- Large wheel for the two fastest reductions in a wing servo, each 3.5 to 1. Two per servo, 60,000 a year.
- Driven by an 8-tooth pinion: module 0.3, 20°, profile shift +0.6, tip 3.24 mm, at 5.4 mm centres.
- It must drive a second such pinion on its own axis. Where that pinion passes the wheel, its eight teeth are cut down to 2.6 mm across; their root is 2.01 mm. The pinion's bore has a thin wall and must not be squeezed.
- Torque: up to 18 N mm at stall.
- Room: 9.2 mm across between the case walls, and 0.95 mm from the wheel's underside to the next wheel above.
- Greased, dry.

Eight teeth and a ratio of 3.5 call for 28 teeth. Since the centres are the standard 5.4 mm, the pinion's shift of +0.6 is answered by −0.6 here. The tips come to 8.7 mm and leave 0.25 mm to each wall.

At 18 N mm the teeth carry only 18 / 4.2 = 4.3 N, so brass is enough and needs no hardening. Blanks are turned from bar, broached and hobbed. A thickness of 0.7 mm leaves 0.25 mm below the next wheel.

The hole follows the pinion's cut-down teeth with 0.01 mm of play, which retaining compound fills. Flanks carry the torque and nothing presses on the thin bore. About 15 N over eight flanks of 0.225 × 0.7 mm is 12 MPa. A small bevel at the upper mouth eases the pinion in.

The model, in CadQuery:

```python
"""Fast wheel."""

from math import acos, cos, pi, radians, sin, tan
import cadquery as cq

LEAD_IN = 0.3  # at the mouth of each seat


class Gear:
    def __init__(self, teeth, shift, addendum, backlash):
        self.teeth = teeth
        self.shift = shift
        self.addendum = addendum
        self.backlash = backlash


MODULE = 0.3  # in every stage, as no finer hob is at hand
PRESSURE_ANGLE = 20
FAST_BACKLASH = 0.01
PINION, WHEEL = Gear(8, 0.6, 0.8, FAST_BACKLASH), Gear(28, -0.6, 1.1, FAST_BACKLASH)  # the pinion is topped, to keep a land on its tips
STUB_D, STUB_PLAY, STUB_PILOT_D = 2.6, 0.01, 2.15
FAST_WHEEL_T = 0.7


def tip_d(gear):
    return MODULE * (gear.teeth + 2 * gear.addendum + 2 * gear.shift)


def polar(r, angle):
    return r * cos(angle), r * sin(angle)


def base_r(gear):
    return MODULE * gear.teeth / 2 * cos(radians(PRESSURE_ANGLE))


def half_tooth(gear, r):
    """Half the angle that a tooth takes up at the radius r."""
    alpha = radians(PRESSURE_ANGLE)
    involute = lambda a: tan(a) - a
    thickness = MODULE * (pi / 2 + 2 * gear.shift * tan(alpha)) - gear.backlash
    return thickness / (MODULE * gear.teeth) + involute(alpha) - involute(acos(min(1, base_r(gear) / r)))


def gear_outline(gear):
    """Involute teeth, the first one on +x; each flank is two arcs."""
    n, tip, base = gear.teeth, tip_d(gear) / 2, base_r(gear)
    root = MODULE * (n / 2 - 1.25 + gear.shift)
    start = max(base, root)
    radii = [start + share * (tip - start) for share in (0, 0.1, 0.33, 0.65, 1)]
    half = lambda r: half_tooth(gear, r)
    outline = cq.Workplane("XY").moveTo(*polar(root, -half(start)))
    for k in range(n):
        a, b = 2 * pi * k / n, 2 * pi * (k + 1) / n
        up = [polar(r, a - half(r)) for r in radii]
        down = [polar(r, a + half(r)) for r in reversed(radii)]
        if root < base:
            outline = outline.lineTo(*up[0])
        outline = (
            outline.threePointArc(up[1], up[2])
            .threePointArc(up[3], up[4])
            .threePointArc(polar(tip, a), down[0])
            .threePointArc(down[1], down[2])
            .threePointArc(down[3], down[4])
        )
        if root < base:
            outline = outline.lineTo(*polar(root, a + half(start)))
        outline = outline.threePointArc(polar(root, (a + b) / 2), polar(root, b - half(start)))
    return outline.close()


def stub_spline():
    """Corners of the broached hole that takes a small pinion's stubs; the first stub lies under a gap of the wheel."""
    top = STUB_D / 2 + STUB_PLAY
    flank = [(r, half_tooth(PINION, r) + STUB_PLAY / r) for r in (STUB_PILOT_D / 2 - STUB_PLAY, base_r(PINION), MODULE * PINION.teeth / 2, top)]
    groove = [*[(r, -a) for r, a in flank], (top, 0), *reversed(flank)]
    return [polar(r, 2 * pi * k / PINION.teeth - pi / WHEEL.teeth + a) for k in range(PINION.teeth) for r, a in groove]


def seat(x, y, z, d, depth, lead=LEAD_IN, flare=0.5):
    """A round seat with a lead-in at its mouth z, flare times as wide as deep; a negative depth runs downward."""
    way = 1 if depth > 0 else -1
    return (
        cq.Workplane("XZ")
        .polyline([(0, 0), (d / 2 + lead * flare, 0), (d / 2, way * lead), (d / 2, depth), (0, depth)])
        .close()
        .revolve(360, (0, 0), (0, 1))
        .translate((x, y, z))
    )


thickness = FAST_WHEEL_T

result = (
    gear_outline(WHEEL)
    .extrude(thickness)
    .cut(seat(0, 0, thickness, STUB_PILOT_D, -thickness, LEAD_IN / 2, flare=1))
    .cut(cq.Workplane("XY").polyline(stub_spline()).close().extrude(thickness))
)
```
